- One sheet of the 130 mm long rotor core of a four-pole induction motor.
- Shaft seat: 30.08 mm, on which the finished core is shrunk.
- Stator bore: 74 mm, with 36 slots; the air gap is 0.3 mm.
- Conductors are cast into the sheets' slots as molten aluminium. Each needs about 44 mm² of section.
- The core's outside is turned true after it is on the shaft.
- Speed up to 6,000 rpm. The field in the rotor alternates at about 7.5 Hz at rated torque, about 17 Hz at peak.
- Runs at well over 100 °C, in a closed, dry space.
- 650,000 a year.

At 650,000 a year this is work for a progressive die. M400-50A strip, 0.5 mm thick and insulated on both faces, keeps eddy currents small at these frequencies. The insulation is a mainly inorganic coat, C-5: plain varnish would burn at the molten aluminium and blow pores into the bars.

The bore is 30 mm, which gives 0.08 mm of shrink on the seat, and the outside finishes at 73.4 mm for the air gap; the die leaves 0.1 mm a side for turning. I choose 28 slots, so that they never line up all together with the stator's 36.

Each slot is pear-shaped, from a 1 mm radius inside to 2.2 mm outside. That gives 44 mm² and leaves teeth of nearly constant width, 3.2 mm, so no part of a tooth saturates early. The slots are closed by a 0.6 mm bridge, which keeps the molten metal in. At 6,000 rpm a bar presses on it with about 44 mm² x 2.7 g/cm³ x 0.029 m x (628/s)² = 1.4 N per mm of length, which is little.

The model, in build123d:

```python
"""Rotor lamination, with its outside as turned on the shaft; the die cuts it at 73.6 mm."""

import math
from build123d import *

LAMINATION_T = 0.5
STATOR_BORE = 74
AIR_GAP = 0.3
ROTOR_D = STATOR_BORE - 2 * AIR_GAP
ROTOR_BARS = 28
ROTOR_SLOT = ((23, 1), (33.9, 2.2))
CORE_SEAT_D = 30


def pear_slot(rounds, less=0):
    """A slot on +x between an inner and an outer round."""
    (x0, r0), (x1, r1) = [(x, r - less) for x, r in rounds]
    s = (r1 - r0) / (x1 - x0)
    c = math.sqrt(1 - s * s)
    with BuildSketch() as slot:
        with BuildLine():
            inner = ThreePointArc((x0 - r0 * s, r0 * c), (x0 - r0, 0), (x0 - r0 * s, -r0 * c))
            outer = ThreePointArc((x1 - r1 * s, -r1 * c), (x1 + r1, 0), (x1 - r1 * s, r1 * c))
            Line(inner @ 1, outer @ 0)
            Line(outer @ 1, inner @ 0)
        make_face()
    return slot.sketch


def rotor_sheet():
    with BuildSketch() as sheet:
        Circle(ROTOR_D / 2)
        Circle(CORE_SEAT_D / 2, mode=Mode.SUBTRACT)
        with PolarLocations(0, ROTOR_BARS):
            add(pear_slot(ROTOR_SLOT), mode=Mode.SUBTRACT)
    return sheet.sketch


with BuildPart() as lamination:
    extrude(rotor_sheet(), amount=LAMINATION_T)

result = lamination.part
```
